- Hangs a pair of spray nozzles under each motor of a crop-spraying drone and swings up by hand for packing.
- The pivot is an M5 bolt, the datum, in a bracket 16 mm wide inside. Shaped washers on the bolt fit a round member of 12 mm. Above the pivot, 14 mm are free for its end to swing.
- The nozzle body has an M12 × 1 socket, 24 mm deep, and a 6 mm locknut above it. The member's foot must lie 270 mm below the pivot.
- The spray hose runs outside.
- Crop stems may push sideways with 20 N, 280 mm below the pivot.
- Constantly wet with chemicals.
- 2,000 a year.

The washers and the threaded socket both call for 12 mm round, and the hose runs outside, so a plain tube does the job with no fitting but a plug in its top. I cut 6061-T6 tube to 280 mm: 270 mm down to the foot and 10 mm above the pivot. The upper end's corner swings on a radius of 11.7 mm, inside the 14 mm allowed.

A 5.3 mm cross hole takes the bolt. At the foot, 33 mm of M12 × 1 thread covers the 24 mm socket and the 6 mm locknut, with 3 mm to spare for setting the nozzles' direction.

The wall is 1.5 mm, which leaves about 0.9 mm under the thread. The weakest place is the pivot hole, because it removes metal just where a sideways push stresses the tube most. There, 20 N × 280 mm gives about 110 MPa against a yield of 276. The tube is anodised against the chemicals. With an open top, though, it would catch them: the nozzle body's socket closes its foot, so up to 17 ml could stand inside, eat at the thin wall under the thread and run out over the hand that swings the tube up. So after anodising, a hard PVC plug 20 mm long is glued into the 9 mm bore all round and flush with the top, then drilled 5.3 mm through the cross hole for the bolt. The plug reaches 10 mm below the pivot, so nothing can stand round the bolt either, where the tube is weakest.

The model, in FreeCAD:

```python
"""Lance. A tube with its pivot at the origin, plugged at its top and threaded M12 x 1 at its foot."""

import FreeCAD as App
import Part
from FreeCAD import Vector

LANCE_DROP = 270
LANCE_D, LANCE_WALL, LANCE_HOLE = 12, 1.5, 5.3
LANCE_EYE, LANCE_PLUG = 10, 20  # the plug is hard PVC, glued in; it is drawn solid with the tube


def rod(d, start, end):
    """A cylinder from point to point, for bosses, ports and bores that lie across a piece."""
    way = end - start
    return Part.makeCylinder(d / 2, way.Length, start, way)


lance = rod(LANCE_D, Vector(0, 0, -LANCE_DROP), Vector(0, 0, LANCE_EYE))
lance = lance.cut(rod(LANCE_D - 2 * LANCE_WALL, Vector(0, 0, -LANCE_DROP), Vector(0, 0, LANCE_EYE - LANCE_PLUG)))
lance = lance.cut(rod(LANCE_HOLE, Vector(0, -LANCE_D, 0), Vector(0, LANCE_D, 0)))

result = lance
Part.show(result)
```
